Water from an immersed pump has to reach two jet ejectors and one cooling hose in a benchtop vacuum unit. Design the manifold between them.

Datum is the floor of the pump's outlet socket, on its axis, with z up, in mm.

- Pump outlet: G3/4 socket, facing up.
- Ejectors: G3/4 sockets facing up at y=±45, sealing faces at z=89.6. Both need the same pressure.
- Each G3/4 joint has a flat washer 18 x 24 x 3, to be squeezed to 2.4. Bought G3/4 caps take the same washer.
- Cooling hose: 6 bore, 9 outside, with a spring clamp. It connects above the deck, which has an 11 hole on the axis from z=150 to 159.

The deck's ribs come down to z=141, and a column 90 across stands at x=80. Flow is 36 L/min to the ejectors at 1 bar, water 5 to 30 °C. Annual quantity is 4,000.

Three threaded connections and a spigot in one piece save joints that could leak, so the manifold is a single injection moulding in polypropylene, which water does not corrode.

A riser climbs from the pump to a cross pipe at z = 122. Two branches drop from it equally far from the riser, so both ejectors get nearly the same pressure. Riser and branches end 2.4 mm above their seats, the thickness of a squeezed washer.

The bores are formed by long pins, so they widen towards the threads. The riser's goes from 16.5 mm at the top to 19 mm. At its narrowest, 36 L/min runs at 2.8 m/s, and the dynamic pressure is 4 kPa out of about 100. The cross pipe's pin leaves at one end, and a bought cap closes that opening.

Outsides taper with the bores, which keeps the pipe walls at 3 mm. The 10 mm cooling spigot passes the deck's 11 mm hole.

The part in FreeCAD (millimetres):

```python
"""Header. The origin is where the axes of riser and cross pipe meet, 122 above the floor of the pump's outlet socket."""

import FreeCAD as App
import Part
from FreeCAD import Vector

WALL = 3  # of the large mouldings
TANK_H = 236
FIELD = TANK_H + WALL
COLLAR_H = 6
COVER_Z = 82
COVER_T = 4
HOSE = 6
BORE, BARB_L, TOOTH = 4, 13, 4
PIPE = 26.44
PIPE_MALE = 13.5
PIPE_OD = 25
PIPE_BORE = 20
PIPE_GAP = 2.4
HEADER_Z = 208
BRANCH_Y = 45
BRANCH_L = 30
HEADER_END = 78
HEADER_SHUT = 62
RISER_L, FEED_D, FEED_L = HEADER_Z - COVER_Z - COVER_T - PIPE_GAP, 10, FIELD + COLLAR_H - HEADER_Z


def turned(*outline):
    """A solid of revolution about Z, from (radius, z) corners."""
    points = [Vector(r, 0, z) for r, z in outline]
    profile = Part.Face(Part.makePolygon(points + points[:1]))
    return profile.revolve(Vector(0, 0, 0), Vector(0, 0, 1), 360)


def barb(root, way, hose=HOSE, length=BARB_L):
    """The outline of a hose barb, from its root to its tip."""
    teeth = [p for s in range(1, length, TOOTH) for p in ((hose / 2, s), (hose / 2 + 0.5, s + 0.6))]
    return [(r, root + way * s) for r, s in [(hose / 2, 0), *teeth, (hose / 2, length)]]


def waterway(start, tip):
    """The bore of a moulded barb, widest at the tip."""
    return turned((0, start), (BORE / 2 - 0.01 * abs(tip - start), start), (BORE / 2, tip), (0, tip))


def pipe(start, end):
    """A leg of the header that runs down to a G3/4 thread, and its bore, which tapers for the core."""
    taper, r = 0.01 * (end - start), PIPE_OD / 2
    return (turned((0, -start), (2.5, -start), (r - taper, -start - 0.5), (r, PIPE_MALE + 1 - end), (PIPE / 2, PIPE_MALE - end), (PIPE / 2, -end), (0, -end)),
            turned((0, -start - WALL), (PIPE_BORE / 2 - 0.5 - taper, -start - WALL), (PIPE_BORE / 2 - 0.5, -end), (0, -end)))


def at(y, tilt=0):
    """A placement along Y, tilted about X."""
    return App.Placement(Vector(0, y, 0), App.Rotation(Vector(1, 0, 0), tilt))


LEGS = [(at(0, 90), -HEADER_SHUT, HEADER_END), (at(0), -WALL, RISER_L), (at(BRANCH_Y), -WALL, BRANCH_L), (at(-BRANCH_Y), -WALL, BRANCH_L)]

# riser, cross pipe, two branches and the spigot for cooling water
header = turned((0, 0), (FEED_D / 2, 0), (FEED_D / 2, FEED_L - 1), *barb(FEED_L, 1), (0, FEED_L + BARB_L))
for place, start, end in LEGS:
    header = header.fuse(pipe(start, end)[0].transformed(place.toMatrix()))
header = header.removeSplitter()
for place, start, end in LEGS:
    header = header.cut(pipe(start, end)[1].transformed(place.toMatrix()))
header = header.cut(waterway(0, FEED_L + BARB_L))

result = header
Part.show(result)
```
